This piece carries the magnetic flux of one coil in a motor stator, from the rotor's gap to the outer core ring. Radii are from the motor axis and heights from the foot of the 13 mm core. The stator bore is at radius 33, and identical pieces stand every 15 degrees. The coil slides on from outside. Its eye is 2.95 x 13.3 mm with 0.44 mm corners, centred on the core's height, and it lies between radii 33.675 and 40.625. Its innermost heads reach 2.8 mm below the core and 3.2 mm above it, and need backing toward the rotor. The core ring has an axial slot, 2.37 mm wide at radius 40.7 and 2.84 mm at 41.2, where it ends. Flux alternates at 700 Hz, and the rotor pulls inward with about 42 N. A 0.05 mm epoxy coat on the core insulates it from the coil. The winding is potted in resin. We need 240,000 a year.

The flux keeps to one axis along this piece and alternates at 700 Hz, so I stamp it from 0.23 mm grain-oriented sheet with the grain along its length, and bond the sheets.

The body is 2.8 mm wide, which leaves the coil 0.075 mm a side: 0.05 mm for the epoxy coat and 0.025 mm to slide. The program draws the bare steel; the coat goes on before the coil, and the root stays free of it. The root may be no wider, or the coil won't pass, so it is a 25 degree dovetail: 2.33 mm at the neck, 2.8 mm at the end. Glue fills 0.02 mm at its flanks, and its end seats steel on steel.

The coil's rounded eye would catch a square-cornered stack. One sheet at each end is therefore only 2.2 mm wide.

At the bore, a shoe spreads to leave 0.8 mm to its neighbour. It continues 1.4 mm below the core and 3.2 mm above, to back the coil heads: fully above, half-way below. These packets are only 0.6 mm thick, awkward to stack, and add little flux.

CAD program (build123d, mm):

```python
"""Tooth. Laminated tooth. Its coil goes on over the root, and the dovetail then slides down into the yoke ring."""

from math import radians, tan
from build123d import *

STACK = 13
TEETH = 24
PITCH = 360 / TEETH
BORE = 66
TOOTH_SHEET = 0.23
SLOT_OPENING, SHOE_R = 0.8, 0.2
SHOE_DOWN, SHOE_UP = 1.4, 3.2  # packets of pole shoe beyond the stack
SHOE_EDGE_X, SHOE_ROOT_X = 33.3, 33.6
TOOTH_W, YOKE_X = 2.8, 40.7
END_SHEET_W = 2.2  # the end sheets are narrower, for the corners of the coil's eye
GROOVE_X = 41.9
ROOT_X, ROOT_R, DOVETAIL = 41.2, 0.1, 25  # no wider than the tooth, so that the coil passes over it
ROOT = [(YOKE_X, TOOTH_W / 2 - (ROOT_X - YOKE_X) * tan(radians(DOVETAIL))), (ROOT_X, TOOTH_W / 2)]


def both_sides(points):
    return [(x, -y) for x, y in points] + points[::-1]


def shoe_side(x):
    return x, x * tan(radians(PITCH / 2)) - SLOT_OPENING / 2


def tooth_section():
    with BuildSketch() as section:
        Polygon(*both_sides([shoe_side(BORE / 2 - 1), shoe_side(SHOE_EDGE_X), (SHOE_ROOT_X, TOOTH_W / 2),
                             (YOKE_X, TOOTH_W / 2), *ROOT]), align=None)
        Circle(BORE / 2, mode=Mode.SUBTRACT)
        fillet(section.vertices().filter_by(lambda v: v.X < YOKE_X - 1), SHOE_R)
        fillet(section.vertices().group_by(Axis.X)[-1], ROOT_R)
    return section.sketch


with BuildPart() as tooth:
    with BuildSketch(Plane.XY.offset(-SHOE_DOWN)):
        add(tooth_section())
    extrude(amount=SHOE_DOWN + STACK + SHOE_UP)
    split(bisect_by=Plane.YZ.offset(SHOE_ROOT_X), keep=Keep.BOTTOM)
    extrude(tooth_section(), amount=STACK)
    with BuildSketch(Plane.YZ.offset(SHOE_ROOT_X)), Locations((0, STACK / 2)), GridLocations(END_SHEET_W + TOOTH_W, STACK, 2, 2):
        Rectangle(TOOTH_W, 2 * TOOTH_SHEET)
    extrude(amount=GROOVE_X - SHOE_ROOT_X, mode=Mode.SUBTRACT)

result = tooth.part
```
